- Seats a battery and its charger on top of a lifter's frame, which turns right round in use.
- Datum: a point on the rail's top face. x runs toward the operator, y along the rail. The rail's top covers x = -34 to 26.
- Battery: 151 mm along y, 98 mm wide, 94 mm tall, 3.9 kg, centred at x = 0, y = 14. Its bottom edges are chamfered by 2 mm.
- A strap holds the battery down with two M6 screws that go on into the rail, at x = 0, y = -77 and 105. Its legs stand 0.25 mm off the battery's ends.
- Charger: 56 mm along y, 98 mm wide, 0.65 kg, centred at x = 0, y = -120. Its bottom edges are chamfered by 2 mm too. It has M4 threads in its underside at x = 39, y = -136 and -104.
- Outdoors. 300 a year.

When the frame lies flat, the battery pushes across the rail, so the tray needs edges as well as a floor. A channel gives both: 5052-H32 sheet, 3 mm thick, with both long sides bent up to 19 mm. Its ends stay open: at a quarter turn of the frame the battery pushes along the rail, and there the strap's legs hold it.

The lips stand 103 mm apart inside, 2.5 mm clear of the battery on each side. With a 4 mm bend radius, the battery's chamfered bottom then rests on the flat floor and does not ride up on the bends.

The tray is 272 mm long, from y = -152 to 120, which takes charger, battery and both strap screws. Those screws pass through 6.6 mm holes and clamp the tray to the rail as well, so it needs no fixings of its own. The charger's two 4.5 mm holes lie 13 mm in front of the rail, where a key reaches the screws from below.

CAD program (build123d, mm):

```python
"""Battery tray. X is toward the operator, Y along the rail."""

from typing import NamedTuple
from build123d import *

G18 = 9.73
G18_DRILL = 8.8
CLEARANCE = {3: 3.4, 4: 4.5, 5: 5.5, 6: 6.6, 8: 9.0, 10: 11.0}
TRAY_T = 3
TRAY_R = 4
SHEET_CORNER_R = 3
BATTERY_U = 14
BATTERY_W = 98
BATTERY_TRAY_U, BATTERY_TRAY_L, BATTERY_LIP = -16, 272, 19
STRAP_SCREW = 91
CHARGER_U = -120
CHARGER_SCREW = 16


def xy(c):
    return (c.real, c.imag)


PZ = (0, 0, 1)
ON_BASE = (Align.CENTER, Align.CENTER, Align.MIN)
CUT = Mode.SUBTRACT


class Bore(NamedTuple):
    """A drilled hole: its mouth, the way in, finished diameter and depth; a pitch if tapped, and the thread's depth if blind."""
    at: tuple
    along: tuple
    d: float
    depth: float
    pitch: float = 0
    thread: float = 0
    reamed: bool = False
    sink: float = 0

    @property
    def drill(self):
        return G18_DRILL if self.d == G18 else round(self.d - self.pitch + 0.001, 1) if self.pitch else self.d


def rod(at, along, d, length, mode=Mode.ADD):
    with Locations(Plane(at, z_dir=along)):
        Cylinder(d / 2, length, align=ON_BASE, mode=mode)


def taper(at, along, d0, d1, length, mode=Mode.ADD):
    with Locations(Plane(at, z_dir=along)):
        Cone(d0 / 2, d1 / 2, length, align=ON_BASE, mode=mode)


def drill(holes):
    for hole in holes:
        start = Vector(hole.at) - Vector(hole.along) * 0.01
        rod(start, hole.along, hole.d, (hole.thread or hole.depth) + 0.02, CUT)
        if hole.thread:
            rod(hole.at, hole.along, hole.drill, hole.depth, CUT)
            taper(Vector(hole.at) + Vector(hole.along) * hole.depth, hole.along, hole.drill, 0, 0.3 * hole.drill, CUT)
        if hole.sink:
            taper(hole.at, hole.along, hole.sink, 0, hole.sink / 2, CUT)


class Fold(NamedTuple):
    """A strip bent across its length: corners (x, z) of its middle plane, its width along Y, thickness and inside radius."""
    corners: list
    y: float
    width: float
    t: float
    r: float


def folded(fold):
    points = [complex(*p) for p in fold.corners]
    normals = [1j * (b - a) / abs(b - a) for a, b in zip(points, points[1:])]
    mitres = [normals[0], *((a + b) / (1 + (a / b).real) for a, b in zip(normals, normals[1:])), normals[-1]]
    turns = [1 if (b / a).imag > 0 else -1 for a, b in zip(normals, normals[1:])]
    with BuildSketch(Plane.XZ.offset(-fold.y)) as section:
        with BuildLine():
            for side in (1, -1):
                FilletPolyline(*(xy(p + side * m * fold.t / 2) for p, m in zip(points, mitres)), radius=[fold.r + fold.t * (turn != side) for turn in turns])
            for k in (0, -1):
                Line(xy(points[k] + mitres[k] * fold.t / 2), xy(points[k] - mitres[k] * fold.t / 2))
        make_face()
    extrude(section.sketch, fold.width / 2, both=True)
    fillet([e for e in edges().filter_by(GeomType.LINE) if abs(e.length - fold.t) < 1e-6], SHEET_CORNER_R)


LIP_X = BATTERY_W / 2 + TRAY_R + TRAY_T / 2 - 1.5
BATTERY_TRAY = Fold([(-LIP_X, BATTERY_LIP), (-LIP_X, TRAY_T / 2), (LIP_X, TRAY_T / 2), (LIP_X, BATTERY_LIP)], BATTERY_TRAY_U, BATTERY_TRAY_L, TRAY_T, TRAY_R)
CHARGER_SCREWS = [(BATTERY_W / 2 - 10, CHARGER_U + s * CHARGER_SCREW) for s in (-1, 1)]

with BuildPart() as part:
    folded(BATTERY_TRAY)
    drill(Bore((0, BATTERY_U + s * STRAP_SCREW, 0), PZ, CLEARANCE[6], TRAY_T) for s in (-1, 1))
    drill(Bore((*p, 0), PZ, CLEARANCE[4], TRAY_T) for p in CHARGER_SCREWS)

result = part.part
```
